Background: a survey drone's lift motors sit on arms that turn outward from the ends of two booms. At each of the four corners a fitting joins boom and arm.

Requirements, from the point where the two axes meet:
1. Boom and arm are carbon tubes, 19.9 mm outside and 18 inside. Their axes meet at 38°, and both tubes end 24 mm from the corner.
2. The motor is 210 mm out on the arm and pulls up with 25 N.
3. Neither tube may turn in the fitting, even after one failure in the joint, because the arm's rotation sets the motor's lean.
4. One fitting for all four corners, 1,200 a year.
5. Outdoors, with dew, dust and vibration.

A bent aluminium tube, 23 mm outside with a 19 mm bore, makes the corner in one piece. A machined block would waste most of its bar.

After bending to a 50 mm radius, both ends are reamed to 20 mm, 28 mm deep. The shoulders stop the tubes at 24 mm, and about 7 mm of straight remains before the bend. The reamed bore leaves a 1.5 mm wall and 0.1 mm for glue.

Holes of 3.1 mm right through take 3 mm rivets: one at 38 mm on the boom leg, two at 30 and 38 mm on the arm leg. They are square to the bend's plane, so the fitting turns over for the other hand. If the glue fails, the boom's pin holds 25 N × 129 mm = 3.2 N m, about 160 N at each wall, or 23 MPa of shear. The part is anodised.

The part in FreeCAD (millimetres):

```python
"""Elbow. Its sockets are reamed after bending; the tubes stop on their shoulders."""

import math
import FreeCAD as App
import Part
from FreeCAD import Vector

SPLAY = 38
TUBE_D = 20
ELBOW_KEYS = ((38,), (30, 38))
KEY_HOLE = 3.1  # for a DIN 660 rivet; a drill of this size is run through each joint when it is dry-fitted
ELBOW_D, ELBOW_BORE, ELBOW_R, ELBOW_END, TUBE_START = 23, 19, 50, 52, 24  # the last two from the corner of a bend
BREAK = 0.5  # lead-in chamfers
sin, cos, tan = (lambda a, f=f: f(math.radians(a)) for f in (math.sin, math.cos, math.tan))


def bent_line(end, radius, angle):
    """A centre line that comes along x to a corner at the origin, and turns there by the angle."""
    tangent = radius * tan(angle / 2)
    out = Vector(cos(angle), sin(angle), 0)
    start = Vector(-tangent, 0, 0)
    middle = start + Vector(radius * sin(angle / 2), radius * (1 - cos(angle / 2)), 0)
    leg = Part.LineSegment(Vector(-end, 0, 0), start)
    bend = Part.Arc(start, middle, out * tangent)
    arm = Part.LineSegment(out * tangent, out * end)
    return Part.Wire([leg.toShape(), bend.toShape(), arm.toShape()])


def elbow_mouths():
    """The centre of each mouth, and the direction into its socket."""
    directions = [Vector(cos(angle), sin(angle), 0) for angle in (180, SPLAY)]
    return [(d * ELBOW_END, d * -1) for d in directions]


def elbow_keys():
    """Where the pins pass the boom's socket and the arm's."""
    return [(r * cos(angle), r * sin(angle)) for angle, places in zip((180, SPLAY), ELBOW_KEYS) for r in places]


def bent_tube(outside, bore, end, radius, angle):
    path = bent_line(end, radius, angle)
    rods = []
    for diameter in (outside, bore):
        circle = Part.Circle(Vector(-end, 0, 0), Vector(1, 0, 0), diameter / 2)
        rods.append(path.makePipeShell([Part.Wire(circle.toShape())], True, False))
    return rods[0].cut(rods[1])


elbow = bent_tube(ELBOW_D, ELBOW_BORE, ELBOW_END, ELBOW_R, SPLAY)
for mouth, inward in elbow_mouths():
    elbow = elbow.cut(Part.makeCylinder(TUBE_D / 2, ELBOW_END - TUBE_START, mouth, inward))
    elbow = elbow.cut(Part.makeCone(TUBE_D / 2 + BREAK, TUBE_D / 2, BREAK, mouth, inward))
for x, y in elbow_keys():
    elbow = elbow.cut(Part.makeCylinder(KEY_HOLE / 2, 2 * ELBOW_D, Vector(x, y, -ELBOW_D)))

result = elbow
Part.show(result)
```
